A 14 mm steel shaft swings a quarter turn in an aluminium housing and needs guiding at its upper end. The housing offers a 17 mm seat, 2.8 mm deep, which opens downward into a flat-faced recess 20 mm across. A 19 mm shoulder on the shaft stands 1.3 mm below that flat face, and must neither rub on the housing nor have more than about 0.5 mm of end play. Radial load is small except when one of the two driving pistons lands first: then up to 690 N for a moment. The bearing slips over the shaft before the shaft goes in from below. It runs greased, up to 70 °C; 10,000 a year.

One acetal moulding does both jobs: a bush for the radial load, and a flange that keeps the steel shoulder off the aluminium.

The bush is 16.9 mm outside, 14.2 mm inside and 2.7 mm long. It slides up into the seat with the shaft and leaves 0.1 mm at the end, so the flange seats first. At the worst moment it carries 690 N / (14 x 2.7 mm²) = 18 MPa, acceptable for a short knock on acetal.

The flange is 1 mm thick, which leaves 0.3 mm of end play above the shoulder. At 19.5 mm across it covers the whole 19 mm shoulder and still clears the 20 mm recess. A 0.3 mm chamfer on the bush's leading edge helps it find its seat when the shaft is pushed up blind. The mould is gated at the flange.

CAD program (build123d, mm):

```python
"""Upper bearing. A bush whose flange is the inner thrust bearing."""

from build123d import *

EDGE_BREAK = 0.3
SPOT_D = 20
UPPER_SEAT = 17
SPOT_Z = 20.7
UPPER_SEAT_Z = 23.5
PLAY = 0.2
SHAFT_D = 14
WASHER_T = 1


def rounded_outline(corners):
    """A face through corners (u, v) or (u, v, radius)."""
    with BuildSketch() as outline:
        Polygon(*[c[:2] for c in corners], align=None)
        for u, v, *radius in corners:
            if radius:
                fillet(outline.vertices().sort_by_distance((u, v))[0], radius[0])
    return outline.sketch


def turned(corners):
    """A round solid about Z from its half section (r, z) or (r, z, radius)."""
    with BuildPart() as solid:
        with BuildSketch(Plane.XZ):
            add(rounded_outline(corners))
        revolve(axis=Axis.Z)
    return solid.part


def tube(outer, inner, low, high):
    return turned([(inner / 2, low), (outer / 2, low), (outer / 2, high), (inner / 2, high)])


with BuildPart() as bush:
    add(tube(UPPER_SEAT - PLAY / 2, SHAFT_D + PLAY, 0, UPPER_SEAT_Z - SPOT_Z - PLAY / 2))
    chamfer(bush.faces().sort_by(Axis.Z)[-1].outer_wire().edges(), EDGE_BREAK)
    add(tube(SPOT_D - 0.5, SHAFT_D + PLAY, -WASHER_T, 0))

result = bush.part
```
